The motors of our cargo drone need air drawn through them, and rain kept out of the upper bearing. Your part does both, and turns with the motor's bell at up to 1,750 rpm. Half of the motors turn the other way, and half hang upside down.

Take the bell's flat top as height 0. The bell is 119 mm across, with six windows between radii 23.5 and 46. The bearing sits in a 35 mm bore in the middle, and the fixed shaft's end stands 4 mm high. Two bosses, 17 mm across and 8 mm high, stand 42 mm either side of the centre. Hexagonal stud collars, 24 mm across flats, are screwed down onto them. The blades and their fittings sweep everything above 13 mm. We use 16,000 a year.

The part is a centrifugal fan with a closed top. A disc 140 mm across and 2.5 mm thick lies level with the tops of the bosses. Twelve vanes under it run from radius 27 to 65 and reach down to the bell. They fling air outward past the bell's edge, and more follows through the windows. The vanes are straight and radial, so one part serves both directions of rotation.

The disc has no hole in the middle and passes 1.5 mm over the shaft's end. A ring between radii 20 and 22 comes down onto the bell, outside the bearing's bore and inside the windows, and keeps water out. On the motors that hang upside down, the disc's rim can hold 2 mm of rain until the rotor turns; the ring's edge stands 5.5 mm above the disc, so this water stays out of the bearing, even where the cover hangs up to 0.4 mm below the bell.

Holes with short sleeves fit over the two bosses and carry the drive. The stud collars overlap their edges and hold the cover down, so it needs no screws of its own. Glass-filled nylon is stiff enough for thin vanes, and every feature draws straight out of a two-part mould.

The disc's top is sunk by 0.2 mm round each hole, 29 mm across, which clears the collars' corners. If it were flat there, cover and bosses would both be 8 mm high, and a cover moulded 0.1 mm too tall would put nylon under the collars; nylon creeps, and the studs that carry the blades could work loose. With a tolerance of 0.1 mm either way on both heights, which the bell's designer is asked to hold on the bosses, the collars always seat on metal, and the cover has at most 0.4 mm of play.

The part in CadQuery (millimetres):

```python
"""Cooling cover. Heights count from the motor mount's face: the bell's flat top, the brief's height 0, lies at z = 68."""

import cadquery as cq

WALL = 2.5  # of moulded covers
BELL_TOP = 68
COOLER_R, COOLER_TOP, VANES = 70, 76, 12
STUD_R = 42
DRAFT = 1.5


def turned(profile):
    """Revolves a profile of radii and heights about the z axis."""
    return cq.Workplane("XZ").polyline(profile).close().revolve(360, (0, 0, 0), (0, 1, 0))


def discs(d, z0, z1, centres):
    """Extrudes discs from z0 to z1, up or down, narrowing by the draft angle."""
    return (
        cq.Workplane("XY", origin=(0, 0, z0))
        .pushPoints(centres)
        .circle(d / 2)
        .extrude(z1 - z0, taper=DRAFT)
    )


STUDS = [(-STUD_R, 0), (STUD_R, 0)]


def make_cooling_cover():
    under = COOLER_TOP - WALL
    cover = turned([
        (0, under),
        (COOLER_R - 2.2, under),
        (COOLER_R - 2, under - 2),
        (COOLER_R - 0.05, under - 2),
        (COOLER_R, under),
        (COOLER_R - 0.8, COOLER_TOP),
        (0, COOLER_TOP),
    ])
    collar = turned([(20, under), (22, under), (21.8, BELL_TOP), (20.2, BELL_TOP)])  # shuts the bearing bore

    vane_start, vane_end = 27, COOLER_R - 5
    vanes = (
        cq.Workplane("XY", origin=(0, 0, under))
        .polarArray((vane_start + vane_end) / 2, 180 / VANES, 360, VANES)
        .rect(vane_end - vane_start, 1.8)
        .extrude(BELL_TOP - under, taper=DRAFT)
    )

    return (
        cover
        .union(collar)
        .union(vanes)
        .union(discs(21, under, BELL_TOP, STUDS))
        .cut(discs(17.5, BELL_TOP, COOLER_TOP, STUDS))
        .cut(discs(29, COOLER_TOP, COOLER_TOP - 0.2, STUDS))  # the studs' collars seat on the bosses, not on nylon
    )


result = make_cooling_cover()
```
